- Rear wall of the hollow beam that presses panels down while a saw cuts them; dust is drawn off through the inside. Datum: x = 0 in the beam's middle, z = 0 at the underside of its rubber soles.
- Welded to the sole plate below, top at z = 18; to the lid above, underside at z = 632; to end plates at x = ±3,360; and, on its inner face, to nine upright ribs 8 mm thick, at x = ±2,700 and midway between each two neighbouring clamp noses.
- With the beam down on the table, eight clamp noses enter it, up to 70 mm wide and 184 mm high, centred on x = -2,045, -1,280, -940, -500, 385, 815, 1,260 and 2,150. They need 5 mm of play at each side.
- Cylinders at both ends press with 9.4 kN in all. This wall takes up to 2.4 kN of shear.
- Two cylinders lift the whole beam, so weight counts.
- 20 a year.

Weight decides the material: in aluminium the wall weighs a third of the same plate in steel. 5052 welds well, and sole, lid, ends and ribs have to be welded to it.

It is one flat sheet, 6,720 x 614 mm and 6 mm thick, filling the height from sole to lid. Laser cutting gives the outline and all eight openings in a single pass, and there is nothing to machine afterwards.

Each opening is 80 mm wide, for a 70 mm nose and its play, and runs from the lower edge up to z = 205. That is 21 mm over the highest nose. The upper corners have a 10 mm radius, so that no crack starts there.

Above an opening 427 mm of wall remain. The shear there is 2,400 / (427 x 6) = 0.9 MPa, which is little. Bending counts for more. With short work under the beam's middle, the cylinders, 3,480 mm to each side, bend this wall with up to 2,400 x 3,480 = 8.4 million N mm. In the 427 mm alone, without the lid's help, that makes 8,400,000 / (6 x 427² / 6) = 46 MPa, twice as much as in an uncut wall. 5052 yields at 65 MPa or more even where welding has softened it, so the openings halve the wall's strength in bending, but what remains is enough.

The part in CadQuery (millimetres):

```python
"""Press rear wall."""

import cadquery as cq

CLAMP_XS = (-2045, -1280, -940, -500, 385, 815, 1260, 2150)
CLAMP_SLOT = 80  # ways for the clamps in the table and the pressure beam
PRESS_L = 6720
PRESS_H = 640
PRESS_WALL = 6
RUBBER_T = 8
SOLE_T = 10
LID_T = 8

PRESS_LOW, PRESS_HIGH = RUBBER_T + SOLE_T, PRESS_H - LID_T

slots = (
    cq.Workplane("XZ")
    .pushPoints([(x, 205 / 2) for x in CLAMP_XS])
    .rect(CLAMP_SLOT, 205)
    .extrude(PRESS_WALL / 2, both=True)
    .edges("|Y")
    .fillet(10)
)

result = (
    cq.Workplane("XY")
    .box(PRESS_L, PRESS_WALL, PRESS_HIGH - PRESS_LOW)
    .translate((0, 0, (PRESS_LOW + PRESS_HIGH) / 2))
    .cut(slots)
)
```
